We need 1,500 left side walls a year for an incubator cabinet. The wall is spot-welded to the top panel as part of a hood, which slides forward over the front frame.

Datum: the wall's outer face, front edge and lower edge. The front frame is flush with the front edge; its side flange, 20 mm deep, starts 1 mm in from the outer face. The base's underside is 1 mm up, the top panel's upper face 849 mm up. The rear panel lies 628 mm back.

M4 screws enter the base from below, 13 mm in, at 110, 320 and 530 mm back. The rear panel's M4 screws arrive 11 mm in, at heights of 35, 295, 555 and 815 mm. Under the base, the feet's upper discs begin 20.5 mm in. At the rear, a connector strip begins 23 mm in.

The rear panel weighs at most 45 N, shared with the opposite wall. Hands touch the outside, and it gets wiped with ethanol.

The load is small, so 1 mm DC01 is enough; its flanges give it stiffness. It is laser-cut and bent, gets its nuts, and is powder-coated only after it has been spot-welded to the top panel, as the coating would keep the weld current out.

The wall measures 628 × 850 mm. Its top and bottom flanges are 848 mm apart inside, so one lies on the top panel and the other under the base. All three flanges are 20 mm wide. At the bottom that passes the feet with 0.5 mm to spare, and at the rear it stays 3 mm short of the connector strip.

The front edge has no flange. One would strike the frame as the hood slides forward; instead the plain edge covers the frame's own side flange.

Three 4.8 mm holes in the bottom flange pass the M4 screws into the base. Four self-clinching M4 nuts sit in the rear flange, because its inner side is out of reach when the rear panel goes on. Reliefs at the two rear corners let the flanges fold separately.

The model, in OpenSCAD:

```openscad
// Left panel. The origin is the middle of its outer face, not the brief's datum;
// x points to the rear, y up and z inward.

$fn = 96;

WIDTH = 680;
HEIGHT = 850;
BACK = 628;
THIN = 1;  // sheet gauge
FLANGE = 20;
CLEAR = 4.8;  // for M4
CLINCH = 5.4;  // shank of the M4 self-clinching nuts
RELIEF = 3 * THIN;  // corner reliefs

// places on the panel, with z inward from the side of the housing
HOOD_SCREWS = [for (y = [110, 320, 530]) [y - BACK / 2, -HEIGHT / 2, WIDTH / 2 - 327]];
REAR_SCREWS = [for (y = [-390, -130, 130, 390]) [BACK / 2, y, WIDTH / 2 - 329]];


// Holes of diameter d along the given direction.
module pierce(places, d, turn, reach = 5) {
    for (p = places)
        translate(p) rotate(turn) cylinder(d = d, h = 2 * reach, center = true);
}

// Upright flange with its outer face on x = 0, bent with an inside radius of one thickness.
module flange(length, t = THIN) {
    rotate([90, 0, 0])
        linear_extrude(length, center = true)
            difference() {
                hull() {
                    translate([-2 * t, 2 * t]) circle(2 * t);
                    translate([-4 * t, 0]) square([t, FLANGE]);
                    translate([-t, FLANGE - t]) square(t);
                }
                hull() {
                    translate([-2 * t, 2 * t]) circle(t);
                    translate([-5 * t, t]) square([t, FLANGE]);
                    translate([-2 * t, FLANGE]) square(t);
                }
            }
}

// A sheet on z = 0 with flanges at its high x edge and both y edges.
module tray(w, h, t) {
    translate([-w / 2, -h / 2 + RELIEF, 0])
        cube([w - RELIEF, h - 2 * RELIEF, t]);
    translate([w / 2, 0, 0])
        flange(h - 2 * RELIEF, t);
    for (s = [-1, 1])
        translate([-RELIEF / 2, s * h / 2, 0])
            rotate(s * 90)
                flange(w - RELIEF, t);
}

difference() {
    tray(BACK, HEIGHT, THIN);
    pierce(HOOD_SCREWS, CLEAR, [90, 0, 0]);
    pierce(REAR_SCREWS, CLINCH, [0, 90, 0]);
}
```
